- Carries the upright spindle of a rod chuck on a 10 mm steel table.
- Datum: the table's top. The table has a 66.4 mm hole and four M6 threads, at 32 mm each way from the axis.
- The spindle's 35 mm seat runs from 22 mm below to 53 mm above. A sprocket hub closes it below and a shoulder above; a release sleeve comes down to 53 mm.
- Two radial ball bearings (35 × 55 × 10) sit at the seat's ends. Inside each is a 2 mm shim, then a thrust bearing (35 × 52 × 12).
- Chain pull is 2,060 N, sideways, 51.5 mm below the datum.
- Thrust is 1,000 N upward, and 3,300 N downward at peak.
- Mud and rain; 120 a year.

All four bearings must share one axis, so the housing is one turned piece. It is C45 bar, with the flange drilled in a jig.

The chain hangs 34.5 mm below the lower radial bearing, and the two radials are 65 mm apart. The lower one therefore takes 2,060 × (1 + 34.5 / 65) = 3,150 N. For this the radials sit at the very ends of the 75 mm body, in close 55 mm seats.

Between them the bore steps to 52.4 mm, which leaves the thrust bearings free sideways, and then to 40 mm. That middle land gives each thrust bearing a ledge 6.2 mm wide. The upper ledge carries the pull and the lower one the push.

Outside, a 66 mm spigot drops into the table's hole. The flange is 104 × 8 mm. Above it the body is 76 mm, which leaves 2 mm beside the M6 screw heads.

The model, in CadQuery:

```python
"""Chuck housing. The spindle's axis is z, which points up; the table's top, the datum, is at z = 82."""

import cadquery as cq

CLEAR = {3: 3.4, 4: 4.5, 5: 5.5, 6: 6.6, 8: 9, 10: 11, 12: 13.5}
LEAD_IN = 0.5
BEARING_FIT = 0.02
FRAME_H = 72
TABLE_Z = FRAME_H + 10
SQUARE = [(-1, -1), (1, -1), (1, 1), (-1, 1)]
HOUSING_Z0 = 60
HOUSING_Z1 = 135
SHIM_T = 2
HOUSING_SCREWS = [(a * 32, b * 32) for a, b in SQUARE]


z0, z1, deep = HOUSING_Z0, HOUSING_Z1, 10 + SHIM_T + 12
seat = (55 - BEARING_FIT) / 2

outer = [
    (66 / 2 - LEAD_IN, z0),
    (66 / 2, z0 + LEAD_IN),
    (66 / 2, TABLE_Z),
    (104 / 2, TABLE_Z),
    (104 / 2, TABLE_Z + 8),
    (76 / 2, TABLE_Z + 8),
    (76 / 2, z1 - LEAD_IN),
    (76 / 2 - LEAD_IN, z1),
]
# seats for 6907 and 51107
inner = [
    (seat + LEAD_IN, z0),
    (seat, z0 + LEAD_IN),
    (seat, z0 + 10),
    (52.4 / 2, z0 + 10),
    (52.4 / 2, z0 + deep),
    (40 / 2, z0 + deep),
    (40 / 2, z1 - deep),
    (52.4 / 2, z1 - deep),
    (52.4 / 2, z1 - 10),
    (seat, z1 - 10),
    (seat, z1 - LEAD_IN),
    (seat + LEAD_IN, z1),
]

housing = (
    cq.Workplane("XZ")
    .polyline(outer + inner[::-1])
    .close()
    .revolve(360, (0, 0, 0), (0, 1, 0))
)

screw_holes = (
    cq.Workplane("XY", origin=(0, 0, TABLE_Z))
    .pushPoints(HOUSING_SCREWS)
    .circle(CLEAR[6] / 2)
    .extrude(8)
)

result = housing.cut(screw_holes)
```
